Please design the sheet for a small motor's wound core. The stack is 32.9 mm long and needs 94 sheets, so 9.4 million a year.

All sizes are from the shaft axis:
- The housing bore is 36.5 mm, and the stack is bonded into it.
- The rotor is 22.5 mm across, with ten poles, and turns at up to 6,000 rpm.
- Twelve coils, one every 30°, each wound round its own tooth. A coil is 3.35 mm wide inside, with a 0.125 mm liner on each flank, and lies between radii 12.65 and 15.75 mm. Neighbouring coils end up 0.3 to 0.4 mm apart.
- End insulators have a 1 mm peg on each tooth's centre line, at 16.5 mm radius.
- A cone-point M2 screw keys the stack at 90° from a tooth; the stacking jig grips there and at 210° and 330°.

The coils are wound by machine. Peak torque is 1.1 N m.

Ten poles at 6,000 rpm reverse the flux at 500 Hz, so the sheet is thin: M270-35A, 0.35 mm. At 9.4 million a year it comes from a progressive die.

With 0.3 to 0.4 mm between finished coils, no winding needle fits into a closed ring. The yoke is therefore sheared behind eleven slots, up to a hinge 0.36 mm wide at the rim. The stack opens into a row, is wound, and closes again. The twelfth joint is cut through 7° from a tooth's centre, under a groove for the closing weld. The yoke is deeper there, which keeps cogging low.

Teeth are 3.1 mm wide, and 3.35 mm with their liners. A 0.7 mm hole at each hinge leaves 0.97 mm of yoke, where the flux is densest. The bore is 23.2 mm, for a gap of 0.35 mm to the rotor. The rim has 0.04 mm of play in the housing and three notches for jig and key screw.

CAD program (CadQuery, mm):

```python
"""Stator lamination. A jointed core: the yoke is sheared behind every slot, up to a thin hinge at the rim, and right through at the last.

The stack is opened into a straight row, each tooth is wound in layers, and the row is closed again round a mandrel."""

import math
import cadquery as cq

SLOTS = 12
SLOT_ANGLE = 360 / SLOTS
STATOR_D, STATOR_BORE_D, STATOR_PLAY = 36.5, 23.2, 0.04
SHEET_T = 0.35
TOOTH_W, NECK_AT, YOKE_AT = 3.1, 12.5, 16
SLOT_OPENING, TIP_AT, SLOT_R = 1.4, 12.2, 0.25
HINGE_W, HINGE_HOLE_D, SLIT_W, WELD_GROOVE_D = 0.36, 0.7, 0.02, 1.5
SEAM_TURN = -7  # the closing joint lies beside a tooth, where the yoke is deep enough to pass the same flux as a hinge: this keeps the cogging low
KEY_NOTCH_D, KEY_ANGLES = 1.2, (90, 210, 330)
PEG_D = 1
PEG_CIRCLE = 33
PEG_PLAY = 0.05


def polar(diameter, degrees):
    return diameter / 2 * math.cos(math.radians(degrees)), diameter / 2 * math.sin(math.radians(degrees))


def slot_corners():
    """One slot, centred on +X: from the tooth tip on one side round to the other."""
    half = math.radians(SLOT_ANGLE / 2)
    flank = [(at * math.cos(half) + TOOTH_W / 2 * math.sin(half), at * math.sin(half) - TOOTH_W / 2 * math.cos(half)) for at in (NECK_AT, YOKE_AT)]
    side = [(TIP_AT, SLOT_OPENING / 2), *flank]
    return [*side, (YOKE_AT / math.cos(half), 0), *[(x, -y) for x, y in side[::-1]]]


SLOT_MOUTH = [(STATOR_BORE_D / 2 - 1, -SLOT_OPENING / 2), (STATOR_BORE_D / 2 - 1, SLOT_OPENING / 2)]
SLOT_TURNS = [(k + 0.5) * SLOT_ANGLE for k in range(SLOTS)]
JOINT_TURNS = [*SLOT_TURNS[:-1], SEAM_TURN]
HINGE_CIRCLE = STATOR_D - STATOR_PLAY - 2 * HINGE_W - HINGE_HOLE_D

# the corners beyond the tooth tips are rounded
slot = (
    cq.Workplane("XY")
    .polyline(slot_corners() + SLOT_MOUTH)
    .close()
    .extrude(SHEET_T)
    .edges("|Z")
    .filter(lambda e: e.Center().x > TIP_AT + 0.1)
    .fillet(SLOT_R)
)

# hinge hole and the slit that leads to it from the slot
slit = (
    cq.Workplane("XY")
    .box(HINGE_CIRCLE / 2 - YOKE_AT, SLIT_W, SHEET_T, centered=(False, True, False))
    .translate((YOKE_AT, 0, 0))
)
joint = (
    cq.Workplane("XY")
    .moveTo(HINGE_CIRCLE / 2, 0)
    .circle(HINGE_HOLE_D / 2)
    .extrude(SHEET_T)
    .union(slit)
)

lamination = (
    cq.Workplane("XY")
    .circle((STATOR_D - STATOR_PLAY) / 2)
    .circle(STATOR_BORE_D / 2)
    .extrude(SHEET_T)
)
for turn in SLOT_TURNS:
    lamination = lamination.cut(slot.rotate((0, 0, 0), (0, 0, 1), turn))
for turn in JOINT_TURNS:
    lamination = lamination.cut(joint.rotate((0, 0, 0), (0, 0, 1), turn))

weld_groove = (
    cq.Workplane("XY")
    .pushPoints([polar(STATOR_D, SEAM_TURN)])
    .circle(WELD_GROOVE_D / 2)
    .extrude(SHEET_T)
)
peg_holes = (
    cq.Workplane("XY")
    .polarArray(PEG_CIRCLE / 2, 0, 360, SLOTS)
    .circle((PEG_D + PEG_PLAY) / 2)
    .extrude(SHEET_T)
)
key_notches = (
    cq.Workplane("XY")
    .pushPoints([polar(STATOR_D, turn) for turn in KEY_ANGLES])
    .circle(KEY_NOTCH_D / 2)
    .extrude(SHEET_T)
)

result = (
    lamination
    .cut(weld_groove)  # cuts the last hinge away; the seam that closes the ring lies in it
    .cut(peg_holes)  # for the insulators' pegs
    .cut(key_notches)  # for the stacking jig and the key screw
)
```
